Nozzles, a pump and a sensor are fixed along a drone's thin spray boom. They must come off, slide and go back on without holes in the boom. Design one small piece that serves all these places; 160 are needed a year.

Datum: boom axis along x, z upward.

- Boom: aluminium tube, 16 mm outside, 1 mm wall.
- Nozzle body: a saddle under the boom, 12 mm along it and 36 mm across, whose top face is 0.5 mm below the axis. It has M4 threads at y = ±13, and the screws are M4 × 25.
- Pump and sensor carriers: flat 1.5 mm plates above and below the boom, also with M4 screws at y = ±13.
- The pump weighs 0.39 kg and stands on two places. A hard landing multiplies its weight by 5.2.
- Constant vibration and pesticide spray.

One shape can serve if it is half of a clamp: against a nozzle's saddle it is the cap, and two of them make a full clamp with flat outer faces for the carriers.

I saw it from 12 mm square bar in 6061-T6, 36 mm long to match the saddle. The seat and both 4.5 mm holes are milled in one set-up, so they stay in line. Then it is tumbled and anodised.

The joint face stands 0.5 mm above the boom's axis. With the saddle, or a second half, that leaves a 1 mm gap, so the screws squeeze the tube and never close metal on metal. The seat has the boom's own 16 mm diameter, which spreads the grip round the 1 mm wall. Over the tube 4.5 mm of metal remains. The pump's landing load, 0.39 × 9.81 × 5.2 = 20 N over two places, is small.

The part in build123d (millimetres):

```python
"""Clamp half."""

from build123d import *

CLAMP_L, CLAMP_W, CLAMP_H, CLAMP_GAP, CLAMP_SCREW = 36, 12, 12, 1, 13
BOOM_D = 16
M4_HOLE = 4.5
BOTTOM = (Align.CENTER, Align.CENTER, Align.MIN)
ALONG_X = Rot(0, 90, 0)
seat = BOOM_D

with BuildPart() as half:
    with Locations((0, 0, CLAMP_GAP / 2)):
        Box(CLAMP_W, CLAMP_L, CLAMP_H, align=BOTTOM)
    with Locations(ALONG_X):
        Cylinder(seat / 2, 2 * CLAMP_W, mode=Mode.SUBTRACT)
    with GridLocations(0, 2 * CLAMP_SCREW, 1, 2):
        Hole(M4_HOLE / 2)

result = half.part
```
